Please design the right-hand footplate of a powered wheelchair. It carries one foot, and folds up past upright so the rider can step out. We make two a year.

Datum: the hinge axis, which runs fore and aft, 208 mm right of the chair's centreline. An M8 x 80 bolt is the hinge pin. It passes through a metal bracket 32 mm long along the axis, centred on the datum, with a rubber friction washer at each end that needs a 2 mm gap. The bracket's knuckle stays within 17 mm of the axis. Outboard it has an upright face, 21 mm from the axis and from 11 to 33 mm below it, that you can use as a stop. Above the axis the bracket's body rises to 32 mm, starting 3 mm outboard, and stops the folded plate.

The front caster sweeps to 58 mm behind the bracket's middle. The other footplate mirrors yours. Somebody will stand on it: 1,200 N, 90 mm inboard of the axis.

Standing on the plate tries to turn it down about the bolt, so the stop matters most. A tongue runs under the knuckle and butts against the bracket's face, about 25 mm below the axis. The force there is 1,200 x 90 / 25 = 4.3 kN. Spread over 32 x 14.5 mm it is 9 MPa, which PA12 carries.

Two ears, 16 mm thick, straddle bracket and washers. The bolt loads each with about 2.2 kN, or 17 MPa in the 8.3 mm hole.

The tread is 165 mm wide and reaches 100 mm ahead of the bracket's middle and 45 behind, clear of the caster. An 8 mm lip along the inner edge keeps the foot on. The plate is 20 mm deep at that edge and 30 at the hinge, where the bending is greatest. Four pockets underneath leave a skin of 6.5 to 8 mm with 7 mm ribs, and raised bars in shallow panels give grip.

Ribs, ears and tread in one piece would need a mould; at two a year I have it sintered from nylon powder.

The part in CadQuery (millimetres):

```python
"""Right footplate."""

import cadquery as cq

FOOT_HALF = 16
FOOT_EAR = 34
FOOT_HEEL = 21
FOOT_GAP = 2


def oblong(x0, x1, y0, y1, z0, z1, r):
    """A block with rounded upright edges."""
    return (
        cq.Workplane("XY")
        .box(x1 - x0, y1 - y0, z1 - z0, centered=False)
        .edges("|Z")
        .fillet(r)
        .translate((x0, y0, z0))
    )


def upright(x, y, z):
    return cq.selectors.NearestToPointSelector((x, y, z))


def make_left_footplate():
    top, tip, toe, heel, ear = -2, -180, -100, 45, FOOT_EAR - FOOT_HALF - FOOT_GAP
    middle = top + 8 - 20

    plan = (
        cq.Workplane("XY", origin=(0, 0, top + 8))
        .polyline([(tip, toe), (-42, toe), (-15, -FOOT_EAR - 8), (-15, heel), (tip, heel)])
        .close()
        .extrude(-40)
        .edges("|Z and <X")
        .fillet(10)
        .edges(upright(-42, toe, middle))
        .fillet(25)
        .edges(upright(-15, -FOOT_EAR - 8, middle))
        .fillet(10)
        .edges(upright(-15, heel, middle))
        .fillet(8)
    )
    profile = (
        cq.Workplane("XZ", origin=(0, 110, 0))
        .polyline([
            (tip - 1, -22), (-90, -25), (-15, -32), (-15, top),
            (tip + 12, top), (tip + 6, top + 8), (tip - 1, top + 8),
        ])
        .close()
        .extrude(220)
        .edges(cq.selectors.NearestToPointSelector((tip + 12, 0, top)))
        .fillet(5)
    )
    part = plan.intersect(profile)

    part = part.union(
        cq.Workplane("XZ", origin=(0, FOOT_EAR, 0))
        .polyline([(-40, -29), (-15, -32), (FOOT_HEEL, -32), (FOOT_HEEL, -17.5), (-40, -17.5)])
        .close()
        .extrude(2 * FOOT_EAR)
    )
    for y in (-FOOT_EAR, FOOT_EAR - ear):
        part = part.union(
            cq.Workplane("XZ", origin=(0, y + ear, 0)).circle(36 / 2).extrude(ear)
        )
        part = part.union(
            cq.Workplane("XY").box(34, ear, top + 20, centered=False).translate((-20, y, -20))
        )
    part = part.cut(
        cq.Workplane("XZ", origin=(0, FOOT_EAR - ear, 2))
        .circle(39 / 2)
        .extrude(2 * (FOOT_EAR - ear))
    )
    part = part.cut(
        cq.Workplane("XZ", origin=(0, FOOT_EAR, 0)).circle(8.3 / 2).extrude(2 * FOOT_EAR)
    )

    for x in (-160, -121, -82):
        part = part.cut(oblong(x, x + 31, toe + 12, heel - 12, top - 1.5, top, 4))  # tread panels
        part = part.union(
            cq.Workplane("XY", origin=(0, 0, top))
            .pushPoints([(x + 15.5, y + 2) for y in range(toe + 20, heel - 15, 13)])
            .rect(25, 4)
            .extrude(-1.5)
        )
    for y in (-92, -59, -26, 7):
        part = part.cut(oblong(tip + 8, -60, y, y + 26, top - 38, top - 8, 4))  # ribs underneath
    return part


piece = make_left_footplate()

result = piece.mirror("XZ")
```
